The rear of a servo motor needs a cover over its encoder and cable joints. The datum is the cover's mouth; depths run rearward.
- The mouth presses on a gasket with a notched-square outline, 55.5 mm across with arms of 36.5 mm. Four lips inside it, reaching 25.5 mm from the axis, should centre the cover.
- Four M3 x 55 countersunk screws at (±23.6, ±14.4) hold it. They end 7.4 mm in front of the mouth. Water that follows a screw must not get in.
- Loops of cable inside need 43 mm of depth.
- Two cables leave at the top through M12 x 1.5 glands, 15.4 mm across their corners, with 14 mm sealing washers. A spanner must fit between them.
- M5 screws with 8.5 mm heads pass along the corners at (±23.57, ±23.57).
- Room: a 57 mm square apart from the gland side, and 60 mm of depth.
- Splashes, knocks and 85 °C. Volume: 20,000 a year.

A deep, closed box that has to take gland threads and knocks is a job for die casting, in A380. Its mouth is the parting, with 0.5° of draft outside and 1° inside.

It is 47.7 mm long with a 3 mm back, which leaves 44.7 mm for the loops and suits the given screws. The walls are 2.2 mm thick at the mouth and about 2.6 mm at the back. The opening clears the lips by about 0.2 mm. The notched corners let the M5 heads pass.

A wall alone would give the glands under two turns of thread. A pad, faced flat 30.3 mm from the axis, makes it about 5 mm and seats the washers. The glands stand 18.5 mm apart, which leaves 3.1 mm between their corners, and 4.5 mm at most between their flats. That is too little for the jaw of a common open spanner, so it does not fit between them from the side: it has to come from the front for one gland and from the back for the other, with its jaws to the left and right of the hexagon. What does fit between them is a long 14 mm socket, about 20 mm across: it reaches 10 mm from its gland's axis, and the other gland's corners begin at 18.5 - 15.4 / 2 = 10.8 mm. It tightens the glands' bodies before the cables are drawn through; the caps, with a cable in them, are left to the open spanner.

Each screw runs in a pillar of 3.6 mm radius that is closed toward the inside, so water along a screw stays out of the sealed room. The mouth is faced for the gasket.

CAD program (CadQuery, mm):

```python
"""Encoder cover."""

import math
import cadquery as cq

ARM_W = 36.5
CORNER_R, NOTCH_R = 3, 5.5
SCREW_FAR, SCREW_NEAR = 23.6, 14.4  # cover screws lie in the side arms
M3_CLEAR = 3.4
STOCK = 0.5  # left on die castings where they are machined
CAST_R = 0.8
COVER_W, COVER_L, COVER_EDGE_R = 55, 47.7, 0.5
COVER_WALL, COVER_BACK, PILLAR_R, PILLAR_BLEND = 2.6, 3, 3.6, 1.8
COVER_DRAFT, COVER_DRAFT_IN = 0.5, 1
PAD_W, PAD_TOP, PAD_R, PAD_FOOT, PAD_CREST = 17.6, 30.3, 2.5, 4, 7.5  # foot and crest of its ramp, from the back
GLAND_BACK, GLAND_PITCH = 19, 18.5
GLAND_Z = [COVER_L - GLAND_BACK - k * GLAND_PITCH for k in range(2)]  # encoder, power
COVER_SINK_D = 5.9
GLAND_D = 12
GLAND_THREAD_L = 6
GLAND_SEATS = [(0, z) for z in GLAND_Z]


def four(x, y):
    return [(x, y), (-x, y), (-x, -y), (x, -y)]


def slope(angle):
    return math.tan(math.radians(angle))


COVER_SCREWS = four(SCREW_FAR, SCREW_NEAR)


def cross_corners(width, grow=0.0):
    """Corner arcs (x, y, radius, start, end) of a quarter of the notched square, moved outward by grow."""
    far, near = width / 2 + grow, ARM_W / 2 + grow
    corner, notch = max(CORNER_R + grow, PILLAR_BLEND), NOTCH_R - grow
    return [
        (far - corner, near - corner, corner, 0, 90),
        (near + notch, near + notch, notch, 270, 180),
        (near - corner, far - corner, corner, 0, 90),
    ]


def rounded(corners, z, inset=0.0):
    """A closed wire at height z from the corner arcs of its first quarter, moved inward by inset."""
    quarter = []
    for x, y, r, start, end in corners:
        r += inset if end < start else -inset  # hollow corners grow
        angles = [math.radians(a) for a in (start, (start + end) / 2, end)]
        quarter.append([(x + r * math.cos(a), y + r * math.sin(a)) for a in angles])
    half = quarter + [[(-x, y) for x, y in reversed(arc)] for arc in reversed(quarter)]
    arcs = half + [[(-x, -y) for x, y in arc] for arc in half]

    last = arcs[-1][-1]
    outline = cq.Workplane("XY", origin=(0, 0, z)).moveTo(*last)
    for start, middle, end in arcs:
        if math.dist(last, start) > 1e-6:
            outline = outline.lineTo(*start)
        outline = outline.threePointArc(middle, end)
        last = end
    return outline.close().val()


def drafted(corners, z, height, angle):
    """An outline that stands on z and narrows upward by its draft."""
    sections = [rounded(corners, z), rounded(corners, z + height, height * slope(angle))]
    return cq.Workplane(obj=cq.Solid.makeLoft(sections, True))


def cover_mouth(depth):
    """The cover's opening: a pillar round each screw keeps its hole out of the sealed room."""
    grow = depth * slope(COVER_DRAFT_IN) - COVER_WALL
    wall_x = COVER_W / 2 + grow
    _, (notch_x, notch_y, notch_r, _, notch_end), corner = cross_corners(COVER_W, grow)
    # the blend between pillar and notch touches both
    blend_x, reach = SCREW_FAR - PILLAR_R - PILLAR_BLEND, notch_r + PILLAR_BLEND
    lean = math.acos((notch_x - blend_x) / reach)
    blend_y, lean = notch_y - reach * math.sin(lean), math.degrees(lean)
    return [
        (wall_x - PILLAR_BLEND, SCREW_NEAR - PILLAR_R - PILLAR_BLEND, PILLAR_BLEND, 0, 90),
        (SCREW_FAR, SCREW_NEAR, PILLAR_R, 270, 180),
        (blend_x, blend_y, PILLAR_BLEND, 0, lean),
        (notch_x, notch_y, notch_r, 180 + lean, notch_end),
        corner,
    ]


def cover_casting():
    """The encoder cover's cast skin; the parting is its mouth."""
    length = COVER_L + STOCK
    flare, depth = length * slope(COVER_DRAFT), length - COVER_BACK
    foot, rise = COVER_W / 2, PAD_TOP - COVER_W / 2
    # gland pad, with a ramp toward the back
    pad = (
        cq.Workplane("XY", origin=(0, PAD_TOP + STOCK + 0.1 - 2 * rise, -STOCK))
        .placeSketch(cq.Sketch().rect(PAD_W, 4 * rise).vertices().fillet(PAD_R))
        .extrude(length - PAD_FOOT, taper=COVER_DRAFT)
    )
    ramp = (
        cq.Workplane("YZ")
        .polyline([
            (foot, COVER_L - PAD_FOOT),
            (foot + 2 * rise, COVER_L + PAD_FOOT - 2 * PAD_CREST),
            (foot + 2 * rise, COVER_L),
        ])
        .close()
        .extrude(PAD_W, both=True)
    )
    casting = pad.cut(ramp).union(drafted(cross_corners(COVER_W, flare), -STOCK, length, COVER_DRAFT))
    casting = casting.faces(">Z").edges().fillet(COVER_EDGE_R)
    roots = cq.selectors.BoxSelector((-PAD_W / 2, foot, 0), (PAD_W / 2, foot + flare, COVER_L - PAD_FOOT))
    casting = casting.edges(roots).fillet(CAST_R)
    ramp_middle = (0, foot + rise / 2, COVER_L - (PAD_FOOT + PAD_CREST) / 2)
    casting = casting.faces(cq.selectors.NearestToPointSelector(ramp_middle)).edges().fillet(CAST_R)
    casting = casting.cut(drafted(cover_mouth(depth), -STOCK, depth, COVER_DRAFT_IN))
    floor_middle = (0, 0, COVER_L - COVER_BACK)
    return casting.faces(cq.selectors.NearestToPointSelector(floor_middle)).edges().fillet(CAST_R)


# the mouth is faced flat for the gasket
mouth_stock = cq.Workplane("XY", origin=(0, 0, -STOCK)).box(2 * COVER_W, 2 * COVER_W, 2 * STOCK)
pad_stock = cq.Workplane("XY", origin=(0, PAD_TOP, 0)).box(
    2 * PAD_W, 4 * STOCK, COVER_L, centered=(True, False, False)
)
glands = (
    cq.Workplane("XZ", origin=(0, PAD_TOP, 0))
    .pushPoints(GLAND_SEATS)
    .circle(GLAND_D / 2)
    .extrude(GLAND_THREAD_L)
)

cover = (
    cover_casting()
    .cut(mouth_stock)
    .cut(pad_stock)
    .cut(glands)
    .copyWorkplane(cq.Workplane("XY", origin=(0, 0, COVER_L)))
    .pushPoints(COVER_SCREWS)
    .cskHole(M3_CLEAR, COVER_SINK_D, 90)
)

result = cover
```
